The deck is the upper shell of a pool robot, between its dirt tub and its hood. Datum: centre of the tub joint, z up, nose at -y.

- Tub rim: superellipse 265 x 302 mm, exponent 3.5, with a tongue 2.65 mm high, 1.45 mm inside the rim.
- Filter, top at z -2: hold its edge down against 2 kPa.
- Pump pod: hangs from 3.5 mm screws at (±76, ±22), seats at z 30. Its body, 127 x 85, and ducts, 96 wide to y ±78, pass up through the roof. So do its screw bosses, 6.4 across and up to z 42, at (±65.5, 0), (±65.5, ±25) and (±42, ±48.5). The ducts' flaps reach y ±84.3, so the pod goes up 6 mm forward of its place and then slides back.
- Hood: 3.5 mm screws from below, seats at (±60, -68, 85.5), (±97, -25, 44), (±66, 56, 85.5). The hood is trimmed to the deck.
- Latch brackets: 2.9 mm screws at (±115.5, ±20), z 18; hinges at x ±130.5, z 1.3, 30.6 wide.
- Lifting: 103 N up at each rear hood seat, 50 N down at each latch.
- Sun and chlorine. 50,000 a year.

Sun and 50,000 a year point to moulded ASA. The shell is a 3.5 mm dome, parted at its rim so that everything inside draws straight down.

A rebate leaves an outer lip of about 1.2 mm round the tub's tongue, with some 0.3 mm of play. Twenty-two ribs reach down to z -2 round the rim and hold the filter.

The hood's six seats are hollow posts drawn up from the roof, 13 mm across at the top. Each screw goes up inside its post, so none shows, and its head bears on a 3.2 mm floor. A 1.2 mm deep socket on top centres the hood's boss.

The roof has a 140 x 96 mm opening for the pod and a 100 mm wide slot for the ducts. These weaken it, so 2.4 mm ribs run across and along what remains. Bosses for pod and brackets hang from the roof, and notches at the rim clear the latch hinges.

The part in CadQuery (millimetres):

```python
"""Deck. The tub joint, z 0 in the brief, lies at z = 70 here; x and y are the same."""

import math
import cadquery as cq

WALL = 3.5
THIN_WALL = 2.5
RIB = 1.8
DRAFT = 1
PIN_DRAFT = 0.6
SCREW, BIG = 2.9, 3.5  # thread-forming screws
PILOT = {SCREW: 2.3, BIG: 2.8}
CLEAR = {SCREW: 3.2, BIG: 3.9}
BOSS = {SCREW: 6, BIG: 7}
VENT_D = 2
HALF_W = 132.5
HALF_L = 151
FULLNESS = 3.5
SPLIT = 70
BAND = 3
LIP = 1.2
FILTER_Z = 63
FILTER_H = 5
SIDE_RIB_AT, END_RIB_AT, CORNER_RIB_AT, CORNER_RIB_ANGLE = (127, 62), (55, 145), (104.5, 120.2), 41  # ribs that hold the filter
HOLD_DOWNS = [(127, 20), (119, 98)]  # further ribs of the deck keep the filter's edge on its ledge against the suction
SHOULDER = (123.3, 144, 143, 3.05)  # half width, reach to the front and the rear, fullness
SHOULDER_Z = (95, 103, 104)  # at the nose, the middle and the tail
CROWN, CROWN_Y = (96, 92, 106, 2.4), 30  # the flat top of the deck, and its middle
CROWN_Z, CROWN_FALL = 113, 0.035  # its height at y = 0, and its fall to the rear
DISH_R, DISH_Y, DISH_Z = 800, 98, 106.6  # a shallow hollow under the handle
DECK_RIBS_Y, DECK_RIBS_X, DECK_RIB_Z = (-92, -45, 40, 84, 112), (-56, 56), 92
DECK_VENTS = [(80, -115.5), (96, 96)]
POD_OPENING, DUCT_OPENING, DUCT_OPENING_Y = (140, 96, 22), (100, 177, 8), -9.5
POSTS = [(60, -68, 155.5), (97, -25, 114), (66, 56, 155.5)]  # where the hood's bosses seat
POST_D, POST_SOCKET = 13, 1.2
HOOD_FOOT = 100
HINGE_X = 130.5
HINGE_Z = 71.3
KNUCKLE_R = 2.5
KNUCKLE_L = 24
HINGE_PLAY, TAIL_STOP_Z = 0.2, 82
TAIL_X = 122
SPRING_SEAT_X = 98
BRACKET_W, BRACKET_TOP, BRACKET_SCREW = 30.6, 88, (115.5, 20)
POD_SPLIT = 100
POD_TOP = 168
POD_EARS = (152, 44)


def grown(size, by):
    """A diameter, or a (width, length, corner radius), larger all round."""
    return (size[0] + 2 * by, size[1] + 2 * by, max(size[2] + by, 0.2) if size[2] else 0) if isinstance(size, tuple) else size + 2 * by


def outline(size):
    if not isinstance(size, tuple):
        return cq.Sketch().circle(size / 2)
    sketch = cq.Sketch().rect(*size[:2])
    return sketch.vertices().fillet(size[2]).reset() if size[2] else sketch


def at_places(solid, places):
    return cq.Workplane("XY").pushPoints(places).eachpoint(lambda loc: solid.moved(loc))


def prism(size, z0, z1, places=((0, 0),), draft=DRAFT):
    """That outline at z0, narrowing by the draft on its way to z1, at each place."""
    end = outline(grown(size, -abs(z1 - z0) * math.tan(math.radians(draft))))
    solid = (
        cq.Workplane("XY", origin=(0, 0, z0))
        .placeSketch(outline(size), end.moved(cq.Location((0, 0, z1 - z0))))
        .loft(ruled=True)
    )
    return at_places(solid.val(), places)


def bore(d, z0, z1, places=((0, 0),), lead=0.4, draft=0.0):
    """A hole from z0 to z1 with a lead-in at z0; with draft, d is its size half way."""
    taper = (abs(z1 - z0) - lead) / 2 * math.tan(math.radians(draft))
    solid = (
        cq.Workplane("XZ")
        .polyline([(0, z0), (d / 2 + taper + lead, z0), (d / 2 + taper, z0 + math.copysign(lead, z1 - z0)), (d / 2 - taper, z1), (0, z1)])
        .close()
        .revolve(360, (0, 0), (0, 1))
    )
    return at_places(solid.val(), places)


def pilot(screw, z0, z1, places=((0, 0),)):
    """The cored hole that a screw forms its thread in."""
    return bore(PILOT[screw], z0, z1, places, 0.3, PIN_DRAFT)


def pair(across, at=(0, 0), along=0):
    return [(at[0] + s * across / 2, at[1] + s * along / 2) for s in (-1, 1)]


def four(across, along):
    return pair(across, (0, -along / 2)) + pair(across, (0, along / 2))


def both_ends(*places):
    return [(s * x, s * y) for s in (1, -1) for x, y in places]


def both_sides(*places):
    return [(s * x, y) for x, y in places for s in (1, -1)]


def half_spline(points, side, steps):
    points = [cq.Vector(side * x, y, z) for x, y, z in points]
    ways = [cq.Vector(points[1].x / steps[1], 0, 0), cq.Vector(-points[-2].x / (steps[-1] - steps[-2]), 0, 0)]
    return cq.Edge.makeSpline(points, tangents=ways, parameters=steps, scale=False)


def mirrored_wire(half, steps):
    """A smooth closed outline through the points of its +x half, from the nose to the tail."""
    return cq.Wire.assembleEdges([half_spline(half, side, steps) for side in (1, -1)])


def plan_points(half_w, front, rear, fullness, middle=0, count=16):
    """The +x half of a superellipse."""
    points = []
    for k in range(count + 1):
        sin, cos = math.sin(k * math.pi / count), math.cos(k * math.pi / count)
        r = (abs(sin) ** fullness + abs(cos) ** fullness) ** (-1 / fullness)
        points.append((round(half_w * r * sin, 6), middle - (front if cos > 0 else rear) * r * cos))
    return points


PLAN = plan_points(HALF_W, HALF_L, HALF_L, FULLNESS)
PLAN_STEPS = [0.0]
for a, b in zip(PLAN, PLAN[1:]):
    PLAN_STEPS.append(PLAN_STEPS[-1] + math.dist(a, b))


def rim(inset, z):
    reach = HALF_L - inset
    return mirrored_wire([(x, y, z) for x, y in plan_points(HALF_W - inset, reach, reach, FULLNESS)], PLAN_STEPS)


def rim_plate(inset, z0, z1, lean=0.0):
    return cq.Workplane(obj=cq.Solid.makeLoft([rim(inset, z0), rim(inset + lean, z1)], True))


def deck_dome(inset, foot):
    nose, mid, tail = SHOULDER_Z

    def height(t):
        return mid + (tail - nose) / 2 * t + ((tail + nose) / 2 - mid) * t * t

    edge = [(x, y, height(y / SHOULDER[1]) - 0.85 * inset) for x, y in plan_points(*(v - 0.75 * inset for v in SHOULDER[:3]), SHOULDER[3])]
    crown = [(x, y, CROWN_Z - CROWN_FALL * y - inset) for x, y in plan_points(*(v - 0.2 * inset for v in CROWN[:3]), CROWN[3], CROWN_Y)]
    dome = cq.Solid.makeLoft(
        [rim(inset, foot), rim(inset + 0.1, SPLIT + BAND), mirrored_wire(edge, PLAN_STEPS), mirrored_wire(crown, PLAN_STEPS)], True
    )
    dish = cq.Workplane(cq.Plane(origin=(0, DISH_Y, DISH_Z + DISH_R), xDir=(0, 0, 1), normal=(1, 0, 0))).sphere(DISH_R + inset)
    return cq.Workplane(obj=dome).cut(dish)


def deck_form(inset):
    form = deck_dome(inset, SPLIT - inset)
    for x, y, z in POSTS:
        form = form.union(prism(POST_D - 1.5 * inset, z + POST_SOCKET - 1.25 * inset, HOOD_FOOT, both_sides((x, y)), -DRAFT))
    return form


HINGE_NOTCH = (16, BRACKET_W + 2 * HINGE_PLAY, 0)


def filter_ribs(z0, z1):
    """Fourteen ribs round the rim, which taper from z0 to z1."""
    corners = [
        cq.Location((x, y, 0), (0, 0, 1), math.copysign(CORNER_RIB_ANGLE, x * y))
        for x, y in four(*(2 * v for v in CORNER_RIB_AT))
    ]
    return (
        cq.Workplane("XY")
        .union(prism((9, 2.2, 0), z0, z1, four(*(2 * v for v in SIDE_RIB_AT)), 0.5))
        .union(prism((2.2, 10, 0), z0, z1, four(*(2 * v for v in END_RIB_AT)) + both_ends((0, END_RIB_AT[1])), 0.5))
        .union(prism((10, 2.2, 0), z0, z1, corners, 0.5))
    )


BRACKET_HOLES = pair(0, (BRACKET_SCREW[0], 0), 2 * BRACKET_SCREW[1])

deck = (
    deck_form(0)
    .cut(deck_form(WALL))
    .cut(rim_plate(LIP - 0.03, SPLIT - 1, SPLIT + BAND + 0.1, 0.1))  # rebate for the tub's tongue
)

inner = (
    cq.Workplane("XY")
    .union(prism((2 * HALF_W, RIB + 0.6, 0), CROWN_Z + 3, DECK_RIB_Z, [(0, y) for y in DECK_RIBS_Y], PIN_DRAFT))  # stiffeners
    .union(prism((RIB + 0.6, 2 * HALF_L, 0), CROWN_Z + 3, DECK_RIB_Z, [(x, 0) for x in DECK_RIBS_X], PIN_DRAFT))
    .cut(prism((POD_EARS[0] + 14, 2 * DECK_RIBS_Y[3] - 3, 0), DECK_RIB_Z - 1, POD_TOP, draft=-DRAFT))
    .union(filter_ribs(HOOD_FOOT + 5, FILTER_Z + FILTER_H))
    .union(prism((9, 2.2, 0), HOOD_FOOT + 5, FILTER_Z + FILTER_H, both_ends(*both_sides(*HOLD_DOWNS)), 0.5))
    .union(prism((4, RIB + 0.6, 0), TAIL_STOP_Z, BRACKET_TOP + 2, both_ends((TAIL_X + THIN_WALL + 2.22, 0)), -DRAFT))  # the shut latches rest on these
    .cut(rim_plate(LIP, SPLIT - 5, SPLIT + BAND + 0.5).cut(rim_plate(WALL + 0.3, SPLIT - 6, SPLIT + BAND + 1)))
    .union(prism(BOSS[BIG], POD_SPLIT, POD_SPLIT + 20, four(*POD_EARS), -DRAFT))
    .union(prism(BOSS[SCREW], BRACKET_TOP, BRACKET_TOP + 25, both_ends(*BRACKET_HOLES), -DRAFT))
    .union(prism((1.6, 24, 0), BRACKET_TOP, BRACKET_TOP + 28, both_ends((SPRING_SEAT_X - 1.2, 0)), -0.5))  # heels for the latch brackets
    .intersect(deck_dome(WALL / 2, SPLIT - 5))
)

deck = (
    deck.union(inner)
    .cut(pilot(BIG, POD_SPLIT, POD_SPLIT + 10, four(*POD_EARS)))
    .cut(pilot(SCREW, BRACKET_TOP, BRACKET_TOP + 14.5, both_ends(*BRACKET_HOLES)))
    .cut(prism(POD_OPENING, POD_SPLIT + 2, POD_TOP, draft=-DRAFT))
    .cut(prism(DUCT_OPENING, DECK_RIB_Z - 1, POD_TOP, [(0, DUCT_OPENING_Y)], -DRAFT))
)
for x, y, z in POSTS:
    deck = deck.cut(bore(BOSS[BIG] + 0.4, z + POST_SOCKET, z, both_sides((x, y))))
    deck = deck.cut(prism(CLEAR[BIG] + 0.1, z, z - WALL, both_sides((x, y))))
deck = (
    deck.cut(prism(HINGE_NOTCH, HINGE_Z + KNUCKLE_R + HINGE_PLAY, SPLIT - 1, both_ends((HINGE_X, 0)), -DRAFT))
    .cut(prism((4, KNUCKLE_L + 0.6, 0), SPLIT - 1, HINGE_Z + KNUCKLE_R + 0.8, both_ends((HINGE_X + 1.8, 0))))  # room to swing; a blind slit shows over the latch
    .cut(prism(VENT_D + 0.2, CROWN_Z, BRACKET_TOP, both_sides(*DECK_VENTS), PIN_DRAFT))
)

result = deck
```
